Design the compression link of a toggle clamp. The datum is its front rivet, 5.35 mm in diameter, with X toward the rear end and Y away from the hand lever.

The front sits in the hand lever, between walls 5.7 mm apart. The rear end presses on the flat, 7 mm end of an adjusting screw, and slides under a flat roof 9 mm above the screw's axis. That roof is 5.4 mm wide. The link must turn about a point on the screw's axis, 72 mm from the rivet, while it leans anywhere from 15° to 40° to the screw. Below, two lips leave a 5.7 mm gap under a hollow 13 mm wide; the rear end mustn't drop out through it.

Locked, the link rests on a stop at about (37, -17.5). Wide open, 45° away, it stops on the lever's floor, about 13 mm from the rivet. It carries 6.5 kN. Annual need: 50,000.

All the functions lie in one plane, so a flat plate can do them: C45, 5 mm thick, blanked, drilled and hardened to 44 HRC. It has 0.35 mm of play each side in the lever, and fits the flat of the roof.

The rear end is a heel of two arcs about one centre, 72 mm from the rivet. One, of 7.5 mm radius, bears on the screw. The other, just under 9 mm, slides below the roof. As they share a centre, the link can lean without shifting its turning point, and needs no pin.

A 6 mm peg, half sheared 2 mm out of one face, makes the heel too wide for the gap between the lips. A hump below forms the locked stop, and a shoulder in front of the rivet the open one. The neck before the heel is about 11.6 mm deep and sees some 260 MPa, bending included.

CAD program (FreeCAD, mm):

```python
"""Link."""

from math import cos, radians, sin, tan

import FreeCAD as App
import Part
from FreeCAD import Vector

SCREW_Y = 5
SEAT_PLAY = 0.02
TOGGLE_RIVET = (5.5, 8.5, 2.6)
SHEET = 2
TRACK_BACK = 16
LINK_T = 5
LINK_LENGTH = 72
LINK_BODY = [(53, 3, 8), (41, 5.5, 3), (36, 0.5, 5), (28, 4.8, 8), (0, 6, 12), (-13.3, 4, 2.5), (-13.3, -1.2, 2.5),
             (4, -8.5, 20), (27.5, -10, 4), (30.2, -17.1, 4.5), (39.6, -17.7, 3), (41.7, -9.5, 5)]
HEEL_SEAT, HEEL_TOE = (7.5, -45, -5), (TRACK_BACK - SHEET - SCREW_Y - SEAT_PLAY, 40, 110)
PEG_AT, PEG_D, PEG_H = (LINK_LENGTH - 2, 1), 6, 2  # half shear that the lips keep in
LINK_HOLES = [((0, 0), TOGGLE_RIVET[0])]


def turned(point, angle, origin=(0, 0)):
    """A point or corner, turned by angle and moved to origin."""
    x, y, c, s = *point[:2], cos(radians(angle)), sin(radians(angle))
    return (origin[0] + x * c - y * s, origin[1] + x * s + y * c, *point[2:])


def outline(corners):
    """A face through corners, each rounded by its radius."""
    points = [Vector(x, y, 0) for x, y, _ in corners]
    arcs = []
    for i, (_, _, radius) in enumerate(corners):
        point = points[i]
        back = (points[i - 1] - point).normalize()
        ahead = (points[(i + 1) % len(points)] - point).normalize()
        half = back.getAngle(ahead) / 2
        length = radius / tan(half)
        middle = point + (back + ahead).normalize() * (radius / sin(half) - radius)
        arcs.append((point + back * length, middle, point + ahead * length))
    edges = []
    for i, (start, middle, end) in enumerate(arcs):
        edges.append(Part.LineSegment(arcs[i - 1][2], start).toShape())
        edges.append(Part.Arc(start, middle, end).toShape())
    return Part.Face(Part.Wire(edges))


def heel_arc(radius, start, end):
    """The corners of an arc about the heel's centre, with a short straight at each end."""
    centre = (LINK_LENGTH, 0)
    return [turned((radius, -1, 2), start, centre), turned((radius / cos(radians(end - start) / 2), 0, radius), (start + end) / 2, centre),
            turned((radius, 1, 2), end, centre)]


LINK_OUTLINE = LINK_BODY + heel_arc(*HEEL_SEAT) + heel_arc(*HEEL_TOE)

link = outline(LINK_OUTLINE).extrude(Vector(0, 0, LINK_T))
link.translate(Vector(0, 0, -LINK_T / 2))
for at, diameter in LINK_HOLES:
    link = link.cut(Part.makeCylinder(diameter / 2, LINK_T, Vector(*at, -LINK_T / 2)))

peg = Part.makeCylinder(PEG_D / 2, PEG_H, Vector(*PEG_AT, LINK_T / 2))
link = link.fuse(peg).cut(peg.translated(Vector(0, 0, -LINK_T)))

result = link
Part.show(result)
```
